In the gearbox of a robot cleaner's roller, an intermediate gear carries the drive from a 12-tooth nylon pinion to the roller's 24-tooth nylon gear. Both have module 0.8, a 20 degree pressure angle and a profile shift of +0.3; their axes lie 18.0 mm and 22.8 mm from this gear's axis, and the roller's gear is 4.6 mm wide. The gear turns on a fixed 2 mm steel pin, between two plastic bosses 4.8 mm across that stand 5.1 mm apart. The pinion is one piece with a wheel 29.6 mm across, which turns 0.4 mm from one face of this gear and reaches to 3.2 mm from its axis. The roller runs at 1,250 rpm with 0.06 N m, and 0.25 N m when it jams. The box is closed and greased. Plan on 200,000 a year.

The two centre distances settle the tooth count: 18.0 × 2 / 0.8 − 12 = 33, and 22.8 × 2 / 0.8 − 24 gives 33 again. A shift of −0.3 balances the mates' +0.3, so the standard centres hold.

Acetal runs well against nylon and on a steel pin, and a moulded gear needs no cutting. A jam puts 0.25 / 0.0096 = 26 N on a tooth. With a form factor near 0.3 this is 26 / (4.6 × 0.8 × 0.3) = 24 MPa, well under acetal's yield strength of some 60 MPa. An idler's teeth bend both ways on every turn, but a jammed gear stands still. What tires them is the running load, 0.06 / 0.0096 = 6.3 N or 5.7 MPa, against some 20 MPa that acetal bears for ten million reversals.

The gear is 4.6 mm wide, which leaves 0.5 mm of end play, and its bore is 2.1 mm. Recesses 1.4 mm deep on both faces leave a 1.8 mm web and about 2.5 mm of rim under the teeth, so it cools evenly and stays round. The hub is wider on one face, which gives the gate a place outside the surface that rubs on the boss. This face looks toward the pinion's wheel, though, and end play can bring the two within 0.1 mm, so a gate's stub on a flat face could scrape there. The gate therefore lies in a dimple, 1.2 mm across and 0.3 mm deep, 3.3 mm from the axis. It spans 2.7 to 3.9 mm, between the boss's edge at 2.4 mm and the hub's at 4.2 mm.

CAD program (CadQuery, mm):

```python
"""Idler."""

import math
import cadquery as cq

IDLER = (0.8, 33, -0.3)
BACKLASH = 0.1
PIN_D = 2
COARSE_W = 4.6


def polar(angle, r):
    return (r * math.cos(math.radians(angle)), r * math.sin(math.radians(angle)))


def tip(gear):
    return gear[0] * (gear[1] / 2 + 1 + gear[2])


def ring(outer, inner, z0, z1):
    return cq.Workplane("XY", origin=(0, 0, z0)).circle(outer / 2).circle(inner / 2).extrude(z1 - z0)


def teeth(module, count, shift):
    """Involute spur teeth of 20 degrees, with one tooth on +x."""
    pressure = math.radians(20)
    pitch, base = module * count / 2, module * count / 2 * math.cos(pressure)
    top, root = tip((module, count, shift)), pitch - module * (1.25 - shift)
    involute = lambda a: math.tan(a) - a
    thick = module * (math.pi / 2 + 2 * shift * math.tan(pressure)) - BACKLASH
    half = lambda r: math.degrees(thick / 2 / pitch + involute(pressure) - involute(math.acos(min(base / r, 1))))
    middle = (base + top) / 2
    outline = cq.Workplane("XY").moveTo(*polar(-half(base), root))
    for k in range(count):
        at = 360 * k / count
        outline = (
            outline.lineTo(*polar(at - half(base), base))
            .threePointArc(polar(at - half(middle), middle), polar(at - half(top), top))
            .lineTo(*polar(at + half(top), top))
            .threePointArc(polar(at + half(middle), middle), polar(at + half(base), base))
            .lineTo(*polar(at + half(base), root))
        )
        if k < count - 1:
            outline = outline.lineTo(*polar(at + 360 / count - half(base), root))
    return outline.close()


result = (
    teeth(*IDLER)
    .extrude(COARSE_W)
    .cut(ring(19, 6, COARSE_W - 1.4, COARSE_W))
    .cut(ring(19, 8.4, 0, 1.4))
    # the gate's dimple keeps its stub off the pinion's wheel
    .cut(cq.Workplane("XY").center(3.3, 0).circle(1.2 / 2).extrude(0.3))
    .cut(cq.Workplane("XY").circle((PIN_D + 0.1) / 2).extrude(COARSE_W))
)
```
